Operators press the buttons on this piece, the removable front of a gripper's control box. The fixed half is a U: a rear wall 135 mm high and two ends 95 mm deep, 357 mm apart inside. M5 screws come through each end 17 and 78 mm forward of the rear face, 13 mm from the top and bottom edges. An inner chassis fills the ends up to 42 mm above and below mid-height. A tongue 26 mm wide, carrying air tubes, lies in the floor's plane at the middle and reaches 88 mm forward; the front has to slide off past it with the tubes in place. The panel takes three 22 mm push buttons, one to close the jaws and two to open them that one hand shouldn't reach together, and a 40 mm gauge. It gets wet. Ten a year.

The fixed half lacks a front, top and floor, so one folded sheet supplies all three. It is 1.5 mm 304, laser-cut with its panel holes and folded without tooling.

Four tabs, 22 mm high, are folded from top and floor and lie inside the ends with 0.3 mm play a side. They stop 45.5 mm from mid-height, so they clear the chassis. They carry clinch nuts in 6.4 mm holes, since 1.5 mm sheet is too thin for an M5 thread and nobody could hold loose nuts in there.

A slot 27 mm wide, open to the rear, runs along the floor, and the front slides forward off the tongue.

The two opening buttons stand 300 mm apart, just below mid-height. The closing button is above one of them and the gauge is in the upper half on the other side. Tabs are folded first, then top and floor.

The part in CadQuery (millimetres):

```python
"""Box cover. Panel, top and floor, with four tabs that lie inside the ends of the base, the box's fixed half.
Origin: the middle of the base's rear face; y points forward and z up."""

import cadquery as cq

POST = 20
POST_Y = -90
PLATE_T = 5
BOX_W, BOX_H, BOX_DEEP = 360, 135, 95
SHEET_T, SHEET_R = 1.5, 1.5
BOX_Y = POST_Y + POST / 2 + PLATE_T
COVER_PLAY, RELIEF = 0.3, 1
COVER_W = BOX_W - 2 * (SHEET_T + COVER_PLAY)
COVER_FLANGE_W = COVER_W - 2 * (SHEET_T + SHEET_R + RELIEF)
COVER_BACK = SHEET_T + 2 * COVER_PLAY  # where its flanges end
TAB_H, TAB_FROM, TAB_TO = 22, 4, 89
COVER_SCREWS = [(y, sz * (BOX_H / 2 - 13)) for y in (17, 78) for sz in (-1, 1)]  # (y, z) in each end wall
CLINCH_HOLE = 6.4
TONGUE_W, TONGUE_Y = 26, -BOX_Y  # of the base: it holds the tubes' grommet, and the cover slides off past it
TONGUE_SLOT = TONGUE_W + 1
BUTTON_X, BUTTON_HOLE = 150, 22.5  # panel hole for 22 mm buttons, IEC 60947-5-1
CLOSE_BUTTON, OPEN_BUTTONS = (BUTTON_X, 26.5), [(-BUTTON_X, -14.5), (BUTTON_X, -14.5)]
BUTTONS = [CLOSE_BUTTON, *OPEN_BUTTONS]
GAUGE = (-96, 30.5)
GAUGE_HOLE = 40
SIDES = (-1, 1)


def channel(width, depth, thickness=SHEET_T, radius=SHEET_R):
    """A folded U that stands on the x axis, open toward +y."""
    inside = (
        cq.Sketch()
        .push([(0, thickness + depth)])
        .rect(width - 2 * thickness, 2 * depth)
        .reset()
        .vertices()
        .fillet(radius)
        .reset()
    )
    return (
        cq.Sketch()
        .push([(0, depth / 2)])
        .rect(width, depth)
        .reset()
        .vertices("<Y")
        .fillet(radius + thickness)
        .reset()
        .face(inside, mode="s")
    )


bend = SHEET_T + SHEET_R
cover = (
    cq.Workplane(cq.Plane((0, BOX_DEEP, 0), (0, 0, 1), (1, 0, 0)))
    .placeSketch(channel(BOX_H, BOX_DEEP - COVER_BACK))
    .extrude(COVER_FLANGE_W / 2, both=True)
)
cover = cover.union(
    cq.Workplane("XY", origin=(0, BOX_DEEP - SHEET_T / 2, 0)).box(COVER_W, SHEET_T, BOX_H - 2 * (bend + RELIEF))
)
for side in SIDES:
    tabs = (
        cq.Workplane(cq.Plane((0, (TAB_FROM + TAB_TO) / 2, side * BOX_H / 2), (1, 0, 0), (0, side, 0)))
        .placeSketch(channel(COVER_W, TAB_H))
        .extrude((TAB_TO - TAB_FROM) / 2, both=True)
    )
    cover = cover.union(tabs)
for places, d in ((BUTTONS, BUTTON_HOLE), ([GAUGE], GAUGE_HOLE)):
    cover = cover.cut(cq.Workplane("XZ").pushPoints(places).circle(d / 2).extrude(-2 * BOX_DEEP))
cover = cover.cut(cq.Workplane("YZ").pushPoints(COVER_SCREWS).circle(CLINCH_HOLE / 2).extrude(BOX_W, both=True))
cover = cover.cut(
    cq.Workplane("XY", origin=(0, TONGUE_Y / 2, -BOX_H / 2))
    .slot2D(TONGUE_Y + TONGUE_SLOT, TONGUE_SLOT, 90)
    .extrude(SHEET_T)
)

result = cover
```
